Holds an ejector in its housing and lets the spent air out. Datum: the housing's lower edge, on the bore's axis.

The housing has a 20 mm bore, 41 deep, and a recess 43.4 x 22.4 x 4 with R6.2 corners, centred 1.5 mm to the left along its length, seen from outside with the exhaust side up. M4 threads lie on that long axis, 14 mm to the right and 17 to the left. A G1/2 exhaust port meets the bore at right angles to the long axis, 16.5 mm in; a stud in it may reach to 6.5 mm from the axis.

The ejector's shoulder must stop 40 mm in. Its 15.8 mm spigot comes 8 mm toward you, with a 3.1 mm key hole halfway along, opposite the exhaust. Supply pressure thrusts it outward with up to 254 N. The ejector must come out together with this part, from outside, and always go back the same way round. 1,000 a year.

Three jobs meet in one piece: a stop, an exhaust elbow and a handle. I mill it from 6061-T6 flat bar and anodise it black.

The body is 19.8 mm across and 40 long, with a 16 mm bore for the spigot. On the exhaust side I cut it away to the axis from 5.5 to 27.5 mm, which clears any stud allowed there. The half shell left carries the thrust off centre: 254 N at 5.7 mm from its centroid gives about 25 MPa, a tenth of what the alloy yields at.

An M3 set screw, 36 mm in, enters the key hole, so the ejector can neither turn nor stay behind. The flange is 43 x 22 x 4 mm and fills the recess flush, with countersunk M4 holes at the unequal 14 and 17 mm. Turned round, it doesn't fit. An M5 thread in the solid foot, 5 mm off the axis, takes a screw to pull on. An exhaust stud that reaches into the 20 mm bore must be unscrewed first, as the ring round the spigot can't pass it.

The part in CadQuery (millimetres):

```python
"""Retainer."""

from math import radians, tan
import cadquery as cq

M3 = (3, 0.5, 2.5)
M5 = (5, 0.8, 4.2)
M4_HOLE = 4.5
M4_SINK = 9.2
HEIGHT = 222
EDGE = 0.5
EXHAUST_Y = -94.5
MOUTH_D = 20
RETAINER_L, RETAINER_D, RETAINER_BORE, WINDOW = 40, 19.8, 16, 22  # the window opens to the exhaust port and clears any G1/2 stud
FLANGE = (22, 43, 4)
FLANGE_R = 6
FLANGE_SCREWS = (-14, 17)
PULL_X, PULL_THREAD, PULL_DEPTH = 5, 8, 11  # an M5 screw in this thread draws the ejector out
TAIL = (15.8, 8)
KEY_Z = RETAINER_L - TAIL[1] / 2
WINDOW_Z = HEIGHT / 2 + EXHAUST_Y
FLANGE_MID = sum(FLANGE_SCREWS) / 2


def point(d, angle=118):
    """The length of a drill's point."""
    return d / 2 / tan(radians(angle / 2))


def drilled(d, depth, angle=118):
    """The room that a drill leaves below the origin; depth is that of its full diameter."""
    return (
        cq.Workplane("XZ")
        .polyline([(0, 0), (0, -depth - point(d, angle)), (d / 2, -depth), (d / 2, 0)])
        .close()
        .revolve(360, (0, 0, 0), (0, 1, 0))
    )


barrel = cq.Workplane("XY").circle(RETAINER_D / 2).extrude(RETAINER_L).faces(">Z").edges().chamfer(EDGE)
window = (
    cq.Workplane("XY")
    .box(MOUTH_D, MOUTH_D, WINDOW, centered=(False, True, True))
    .translate((-MOUTH_D, 0, WINDOW_Z))
)
key = cq.Workplane("YZ", origin=(0, 0, KEY_Z)).circle(M3[0] / 2).extrude(MOUTH_D)
pull = drilled(M5[2], PULL_DEPTH, 140).rotate((0, 0, 0), (1, 0, 0), 180).translate((PULL_X, 0, 0))
back = cq.Workplane("YX")  # faces down, with its x along y

retainer = (
    cq.Workplane("XY")
    .moveTo(0, FLANGE_MID)
    .rect(*FLANGE[:2])
    .extrude(FLANGE[2])
    .edges("|Z")
    .fillet(FLANGE_R)
    .union(barrel)
    .faces(">Z")
    .workplane()
    .hole(RETAINER_BORE, RETAINER_L - WINDOW_Z)
    .cut(window)
    .cut(key)
    .copyWorkplane(back)
    .pushPoints([(y, 0) for y in FLANGE_SCREWS])
    .cskHole(M4_HOLE, M4_SINK, 90, depth=FLANGE[2])
    .cut(pull)
    .copyWorkplane(back)
    .pushPoints([(0, PULL_X)])
    .hole(M5[0], PULL_THREAD)
)

result = retainer
```
